When a tilting cradle passes upright by one degree, it comes down on a rubber buffer. This post carries that buffer.
- It stands on a steel cross member whose top is 360 mm above the floor. A side beam of the stand passes 15 mm from the post and rises 70 mm above its foot.
- The cradle's edge stops 1,339 mm above the floor. Between it and the post lie the buffer, 50 mm across and 20 mm high, and a steel cap, 80 mm square and 25 mm thick.
- Downward load 13 kN, if the drive runs into the stop at peak torque and the cradle's load leans the same way. It may act at the buffer's edge, 25 mm off centre.
- Sideways, 1 kN at the top may move it by 2 mm at most.
- Indoor use, one a year.

Heights first: 1,339 - 20 - 25 - 360 leaves 934 mm for the post.

The sideways limit governs. Square tube of 80 x 80 x 5 mm has 1.3 million mm⁴ and moves 1,000 x 934³ / (3 x 210,000 x 1.3e6) = 1.0 mm. A 50 x 5 tube would move more than 4 mm. The downward load is easy: 13 kN on about 1,430 mm² is 9 MPa, and the 25 mm offset adds about as much again.

The tube is as wide as the cap, so the cap closes it all round and its walls stand under the cap's edges. It is plain S235, sawn square at both ends and welded in place. No torch reaches the side of the foot that faces the side beam, so the foot is welded on its other three sides. With 5 mm fillets, 1 kN at the top puts about 83 MPa on them, which they carry easily. There are no holes to drill, and a single post a year needs nothing more.

CAD program (build123d, mm):

```python
"""Rest post. It stands on z = 0, which is the top of the cross member, 360 mm above the floor."""

import math
from build123d import *

BEAM_W = 120
CROSS_BEAMS = ((-1300, 300), (-700, 340), (1300, 260))  # x and z of their middles
BRACE = 80
BRACE_WALL = 5
TILT_X, TILT_Z = -480, 1460
TILT_RANGE = (-1, 91)
BUFFER = (50, 20, 25)
REST_X = -1200
REST_CAP_T = 25
CRADLE_T = 12
CRADLE_DEPTH = 180
FACEPLATE_Z = -340
SLEW_H = 56
CRADLE_FACE = FACEPLATE_Z - SLEW_H


def sin(a):
    return math.sin(math.radians(a))


def cos(a):
    return math.cos(math.radians(a))


def box_section(width, height, wall, corner):
    with BuildSketch() as section:
        RectangleRounded(width, height, corner)
        if corner > wall + 0.3:
            RectangleRounded(width - 2 * wall, height - 2 * wall, corner - wall, mode=Mode.SUBTRACT)
        else:
            Rectangle(width - 2 * wall, height - 2 * wall, mode=Mode.SUBTRACT)
    return section.sketch


REST_BUFFER_Z = TILT_Z + (CRADLE_FACE - CRADLE_T - CRADLE_DEPTH - TILT_X - (REST_X - BUFFER[0] / 2 - TILT_X) * cos(TILT_RANGE[1])) / sin(TILT_RANGE[1])
REST_FOOT_Z = CROSS_BEAMS[0][1] + BEAM_W / 2
REST_POST_L = REST_BUFFER_Z - BUFFER[1] - REST_CAP_T - REST_FOOT_Z

with BuildPart() as post:
    extrude(box_section(BRACE, BRACE, BRACE_WALL, 2 * BRACE_WALL), amount=REST_POST_L)

result = post.part
```
